Between each quadcopter motor and its arm goes a pad. It spreads the motor's foot over the two arm plates and holds the inner end of the propeller guard. Origin on the motor's axis, x pointing outward.

Motor foot: 26.6 mm across, M3 threads at (±8, 0) and (0, ±9.5), a shaft clip in the middle, and three cooling openings about 8.8 mm from the axis, at 45°, -45° and -135°. Arm plates: 1.5 mm thick, each with a tab 3 mm long and 1.4 mm high at (4.8, ±11.4), the two closing in outward by 8° each. A clamp bar lies under the arm plates, 6.5 mm below the pad; the motor's screws at (0, ±9.5) draw it up, and so pinch the arm plates against the pad. Guard: a 7 mm wide tongue is bolted up against the underside with an M3 screw at (17.5, 0). Under the tongue, on the same screw, lies the guard's 3 mm aluminium spoke. The motor's screws at (±8, 0) hold the spoke too, each through a spacer 2 mm high and 6 mm across that bears on the pad's underside.

The motor lifts 6.5 N and twists with up to 0.083 N m; knocks on the guard come through the same joint. The motor needs air from below. Yearly need: 2,400.

A flat plate does all of this: 1.5 mm aluminium 7075-T6, cut by laser, tumbled and anodised. The arm tabs are 1.4 mm high, so they end just below its top face and the motor sits flat.

The body is a disc of 15 mm radius. That covers the motor's foot and leaves 1.3 mm of metal outside the tab slots, which measure 3.2 × 1.7 mm and follow the arm's 8°. Straight flanks run from the disc to a nose of 3.8 mm radius round the guard's screw, with 2.1 mm of metal about the hole.

A 9 mm hole in the middle gives the shaft clip room. Of the four 5 mm vents, 8.8 mm from the axis, three let air into the motor's foot; the fourth lies under a closed part of it, beside the leads. The screw holes are 3.4 mm.

CAD program (CadQuery, mm):

```python
"""Motor pad. Lies on the arm plates under the motor; the guard's tongue is bolted between its nose and the guard's spoke."""

import math
import cadquery as cq

CUT_M3 = 3.4
PLATE = 1.5
SLOT_PLAY = 0.2
SLOT_W = PLATE + SLOT_PLAY
MOTOR_XY = 75.0
MOTOR_U = MOTOR_XY * math.sqrt(2)
ARM_V, ARM_TAPER = 27.0, 8.0
TIP_TAB, TIP_TAB_AT = 3.0, 112.0
PAD_R, PAD_NOSE_R, PAD_BOLT = 15.0, 3.8, 17.5
PAD_RELIEF = 9.0  # room for the shaft's clip
PAD_VENT, PAD_VENT_AT = 5.0, (6.5, 6.0)
SHORT_SCREWS, LONG_SCREWS = [(8.0, 0), (-8.0, 0)], [(0, 9.5), (0, -9.5)]


def corners(x, y):
    return [(x, y), (-x, y), (-x, -y), (x, -y)]


def on_arm_line(shape, side):
    """From an arm's frame: onto the middle plane of one of its two plates."""
    return shape.rotate((0, 0, 0), (0, 0, 1), -side * ARM_TAPER).translate((0, side * ARM_V, 0))


MOTOR_SCREWS = SHORT_SCREWS + LONG_SCREWS

lean = math.acos((PAD_R - PAD_NOSE_R) / PAD_BOLT)
on_disc, on_nose = (PAD_R * math.cos(lean), PAD_R * math.sin(lean)), (PAD_BOLT + PAD_NOSE_R * math.cos(lean), PAD_NOSE_R * math.sin(lean))
pad = (
    cq.Workplane("XY")
    .moveTo(*on_disc)
    .threePointArc((-PAD_R, 0), (on_disc[0], -on_disc[1]))
    .lineTo(on_nose[0], -on_nose[1])
    .threePointArc((PAD_BOLT + PAD_NOSE_R, 0), on_nose)
    .close()
    .pushPoints([(0, 0)])
    .circle(PAD_RELIEF / 2)
    .pushPoints(MOTOR_SCREWS + [(PAD_BOLT, 0)])
    .circle(CUT_M3 / 2)
    .pushPoints(corners(*PAD_VENT_AT))
    .circle(PAD_VENT / 2)
    .extrude(PLATE)
)

tip_slot = (
    cq.Workplane("XY")
    .center(TIP_TAB_AT, 0)
    .rect(TIP_TAB + SLOT_PLAY, SLOT_W)
    .extrude(PLATE)
)
for side in (1, -1):
    pad = pad.cut(on_arm_line(tip_slot, side).translate((-MOTOR_U, 0, 0)))

result = pad
```
